Between the two windings of each transformer coil lies an earthed layer that catches electrical noise, and any fault from the outer winding. The datum is the coil's centre, with y to the rear and z up.

- It lies on an insulating barrier 150 x 190 mm outside, with corners of 26 mm radius.
- The windings inside and outside it are 280 mm high.
- Air ducts 8 mm wide need to stay open on both sides.
- The coil links 4.5 V a turn, so the layer must not close on itself.
- Earth is the top face of a steel flange at z -170, with an M6 bolt at y 107. The flange comes painted. The windings' leads come out at the front.
- It must carry 3,500 A for 0.1 s, until a breaker trips, starting from 150 °C.
- 900 are needed a year.

To catch noise the layer must cover the full height of the windings, and to keep the ducts open it must be thin. Copper foil 0.3 mm thick and 280 mm high does both. It is laser cut flat with its earth tab in one piece, so there is no joint to solder, and then wrapped by hand.

The ends stay 6 mm apart at the front and are taped down. If they touched, the foil would be a shorted turn.

The tab is at the rear, away from the leads. It is 55 mm wide, runs down to the flange and turns outward 24 mm over the bolt. Beside the bolt hole 46 x 0.3 = 13.8 mm² remains. From 150 to 250 °C copper stands (109 × 13.8 / 3,500)² = 0.18 s at the fault current, nearly twice what is asked.

The hole is 9 mm for an M6 bolt, so the tab can shift 1.5 mm to suit the coil's height. The flange's paint must be taken off under the tab before it is bolted down, or the foil may have no path to earth.

CAD program (CadQuery, mm):

```python
"""Screen. Foil, earthed by a tab of 16.5 mm2 that is bolted to the steel flange; the gap keeps it from being a shorted turn."""

import cadquery as cq

CLEAR = {3: 3.2, 4: 4.5, 5: 5.5, 6: 6.6, 8: 9, 10: 11, 12: 13.5}  # clearance holes
LEG = 100
STACK = 140
WINDOW_H = 340
LINER = 2
CLAMP_Y = STACK / 2 + LINER
FLANGE_HOLE = 35
FOIL = 0.3
BOLT_Y = CLAMP_Y + FLANGE_HOLE
SCREEN = (25, 25 + FOIL)
WINDING_H, RING_H, SCREEN_GAP, SCREEN_TAB, CORNER = 280, 10, 6, (55, 24), 1
COIL_H = WINDING_H + 2 * RING_H


def coil_layer(layer, height):
    inner, outer = (
        cq.Workplane("XY")
        .box(LEG + 2 * out, STACK + 2 * out, height)
        .edges("|Z")
        .fillet(out + CORNER)
        for out in layer
    )
    return outer.cut(inner)


# outer faces of the bent tab: its back and its underside
y, z = STACK / 2 + SCREEN[0], -WINDOW_H / 2
tab = (
    cq.Workplane("YZ")
    .moveTo(y, -WINDING_H / 2)
    .lineTo(y, z + 2 * FOIL)
    .tangentArcPoint((2 * FOIL, -2 * FOIL))
    .lineTo(y + FOIL / 2 + SCREEN_TAB[1], z)
    .line(0, FOIL)
    .lineTo(y + 2 * FOIL, z + FOIL)
    .tangentArcPoint((-FOIL, FOIL))
    .lineTo(y + FOIL, -WINDING_H / 2)
    .close()
    .extrude(SCREEN_TAB[0] / 2, both=True)
)
gap = cq.Workplane("XY").box(SCREEN_GAP, STACK, COIL_H).translate((0, -STACK / 2, 0))
bolt_hole = cq.Workplane("XY").center(0, BOLT_Y).circle(CLEAR[8] / 2).extrude(-WINDOW_H)

result = coil_layer(SCREEN, WINDING_H).cut(gap).union(tab).cut(bolt_hole)
```
